Please design the hand lever of a toggle clamp. It is also one half of the toggle.

Datum is its pin in a fork, with the clamp shut. The knee pin is 20 mm to the right and 0.8 mm up. Both pins are 6 mm and run in bushes of 8 mm outside diameter and 8 mm length, which the lever carries. The fork is 8.2 mm wide, with its floor 9 mm left of the pin. At the knee the lever runs between two links 8.1 mm apart.

A 4 mm stop pin, fixed in the links, stands 27.3 mm right and 6.9 mm above the datum. It must stop the lever there when shut, and again after the knee has folded 72 degrees.

By then the lever itself has turned 50.6 degrees clockwise. It must clear a round neck of 22 mm diameter, whose axis lies 21 mm above the datum and 41 mm to its right, or 34.5 mm at the end of the clamp's adjustment.

The toggle carries 6 kN from pin to pin. A gloved hand pulls with 150 N, about 130 mm from the datum, above and to the left. It is used outdoors; 120 a year.

The lever takes 6 kN over a short distance and a hand load over a long one, in one plane, so it is a flat plate. It is laser-cut from 42CrMo4 and then milled to 8 mm on both faces, because only 0.1 mm of play is left between the links. The bush seats are reamed. Bare, this steel would rust outdoors, so the lever is then nickel-plated 0.01 mm thick, with the seats plugged. That takes 0.02 mm of the play.

The ends round the pins have a 7 mm radius. That leaves 3 mm of steel round each seat and 2 mm to the fork's floor. The bushes press on their seats with 6,000 / (8 x 8) = 94 MPa.

The stop pin lies 9.5 mm from the knee, so a curved notch of that radius, 4.3 mm wide, gives both stops without another part.

The handle leans left to a tip 134 mm from the datum. Open, its straight edge passes the neck's axis at 11.6 mm when the neck is nearest, which leaves only 0.6 mm, so the notch must not be cut longer. Near its foot it is about 9.4 mm wide, where 150 N at 113 mm gives 17 N m and 144 MPa, well within tempered steel.

The model, in build123d:

```python
"""Clamp lever. Origin on its pin in the fork. Shut, the nose of its notch holds the knee past centre. Its faces run between the links and in the fork, so they are milled."""

import math
from build123d import *

UP = (0, 0, 1)
BACK = (0, 1, 0)
RIGHT = (1, 0, 0)
SUNK = (Align.CENTER, Align.CENTER, Align.MAX)
CUT = Mode.SUBTRACT


def sin(angle):
    return math.sin(math.radians(angle))


def cos(angle):
    return math.cos(math.radians(angle))


def polar(radius, angle, centre=(0, 0)):
    return centre[0] + radius * sin(angle), centre[1] + radius * cos(angle)


LEAD = 0.3  # lead-in chamfer of seats and reamed holes
LEVER_T = 8
BUSH_D = 8
BUSH_SEAT_D = BUSH_D + 0.01
LEVER_CRANK = 20
OVER_CENTRE = 0.8
KNEE_R = 7
LEVER_OPEN = 72
STOP_PIN_D, STOP_PIN_AT = 4, (9.5, 50)  # radius and angle from the knee; it runs in a notch of the lever


def at(point, way=UP, across=None):
    """A place whose z axis points along way."""
    across = across or (BACK if abs(way[0]) > 0.9 else RIGHT)
    return Plane(origin=point, z_dir=way, x_dir=Vector(across) - Vector(way) * Vector(way).dot(Vector(across))).location


def holes(points, way, d, depth, lead=0.0):
    """Holes from a face that looks along way."""
    with Locations(*(at(p, way) for p in points)):
        Cylinder(d / 2, depth, align=SUNK, mode=CUT)
        if lead:
            Cone(d / 2, d / 2 + lead, lead, align=SUNK, mode=CUT)


knee, (reach, shut), play = (LEVER_CRANK, OVER_CENTRE), STOP_PIN_AT, 0.3
spare = math.degrees(play / 2 / reach)
with BuildPart() as lever:
    with BuildSketch():
        with BuildLine():
            Line((1, 18), (-13.5, 60))
            ThreePointArc((-13.5, 60), (-32, 97), (-56.5, 119.5))
            ThreePointArc((-56.5, 119.5), (-61.7, 118.2), (-60.5, 113))
            ThreePointArc((-60.5, 113), (-38, 92), (-21.5, 57.5))
            Polyline((-21.5, 57.5), (-KNEE_R, 12), (-KNEE_R, 0), polar(KNEE_R, 140, knee), polar(reach + 1.3, 80, knee), polar(reach + 1.3, 55, knee),
                     knee, polar(reach + 1.3, shut - LEVER_OPEN - 5, knee), (1, 18))
        make_face()
        SlotCenterPoint((knee[0] / 2, knee[1] / 2), knee, 2 * KNEE_R)
        SlotArc(Edge.make_three_point_arc(*(polar(reach, a, knee) for a in (shut - spare, shut - LEVER_OPEN / 2, shut - LEVER_OPEN + spare))), STOP_PIN_D + play, mode=CUT)
    extrude(amount=LEVER_T)
    holes([(0, 0, LEVER_T), (*knee, LEVER_T)], UP, BUSH_SEAT_D, LEVER_T, LEAD)

result = lever.part
```
